A long narrow power board on a rover's top tray needs a cover that lifts off quickly for service. The cover also carries a post for stowing cable. Datum: middle of the cover's open underside; x forward, y along its length, z up.

- Board: 19 mm wide, from y −88 to 46; its leads arch up to z 41.
- Two end blocks stand on the tray. Their flanges are 195 mm apart, and their plugs reach 9 mm inward, 20.7 mm wide, with tops at z 43. Each has an M3 thread from above at y ±93.
- The tray's floor lies 0.5 mm below the datum.
- The post bears on the rear face at y −83, z 25, held by an M4 screw from inside. That screw's head is 8 mm across and must be reachable from the front. On the tray a foam block, its top at z 37.5, stands 2 mm in front of the cover there.
- A tug of 20 N acts on the post, up to 24 mm out.
- Nothing may stand proud on top.
- 20 a year.

A constant section that is open below and closed on top is stock channel, so I saw 194.5 mm of 6063 channel, 25 × 45 mm with 2 mm walls. Inside it is 21 mm wide, which slides over the 20.7 mm plugs and clears the 19 mm board. Its web rests on the plugs at z 43, above the leads. The side walls then end 0.5 mm off the tray, so the cover sits on its end blocks and does not rock. A bar of 195 mm is exactly as long as the space between the flanges, and with paint on its ends it jams there. At 194.5 mm it has 0.25 mm of play at each end. The holes are measured from its middle.

Two M3 countersunk screws at y ±93 hold it flush on top. Take them out and the board lies open from above.

The post's hole in the rear wall is 4.5 mm. Opposite it the front wall has a 9 mm hole, which passes the screw's 8 mm head and the driver. The foam block hides this hole on the rover, so the post is fitted and tightened with the cover off. The tug makes 20 × 24 = 480 N mm, which the 2 mm wall takes under the post's foot. The bar has no vent holes. Two of 3.2 mm, in the top and the front, would give 8 mm² each, too little to cool the board, whose warmth leaves mainly through the bar's walls. All holes are drilled in a jig, and the bar is painted grey.

The part in FreeCAD (millimetres):

```python
"""Cross bar. A channel that lifts off its two caps and lays the converter board open. The origin is the middle of the open underside."""

import FreeCAD as App
import Part
from FreeCAD import Vector

SHEET = 1.5
CLEAR = {2.2: 2.5, 2.9: 3.2, 3: 3.4, 4: 4.5, 5: 5.5}
SINK_D = 6.72  # ISO 10642 M3
UPPER_Z = 219
FLOOR_Z = UPPER_Z + SHEET
BAR_W, BAR_H, BAR_L, BAR_X, BAR_Y = 25, 45, 195, -4, -33  # BAR_L is the space between the caps' flanges
BAR_PLAY = 0.5  # the bar is shorter by this, for the saw and the paint
BAR_WALL = 2
BAR_LIFT = 0.5
CAP_SCREW = 4.5
ACCESS_D = 9
POST_Y = -116  # from the rover's origin, as are all places up here
POST_Z = 246
X = Vector(1, 0, 0)
Z = Vector(0, 0, 1)
BOTH = (-1, 1)


BAR_SCREWS = [(BAR_X, BAR_Y + b * (BAR_L / 2 - CAP_SCREW)) for b in BOTH]


def holes(points, way, d, depth):
    return [Part.makeCylinder(d / 2, depth, p, way) for p in points]


def mouths(points, way, d, size):
    """Lead-in chamfers or countersinks of 90 degrees on holes of diameter d."""
    return [Part.makeCone(d / 2 + size, d / 2, size, p, way) for p in points]


floor, tops = FLOOR_Z + BAR_LIFT, [Vector(0, y - BAR_Y, BAR_H) for x, y in BAR_SCREWS]
length = BAR_L - BAR_PLAY
inner_w = BAR_W - 2 * BAR_WALL

bar = Part.makeBox(BAR_W, length, BAR_H, Vector(-BAR_W / 2, -length / 2, 0))
bar = bar.cut(Part.makeBox(inner_w, length, BAR_H - BAR_WALL, Vector(-inner_w / 2, -length / 2, 0)))
bar = bar.cut(holes(tops, -Z, CLEAR[3], BAR_WALL))
bar = bar.cut(mouths(tops, -Z, CLEAR[3], (SINK_D - CLEAR[3]) / 2))
bar = bar.cut(holes([Vector(-BAR_W / 2, POST_Y - BAR_Y, POST_Z - floor)], X, CLEAR[4], BAR_WALL))
bar = bar.cut(holes([Vector(BAR_W / 2, POST_Y - BAR_Y, POST_Z - floor)], -X, ACCESS_D, BAR_WALL))

result = bar
Part.show(result)
```
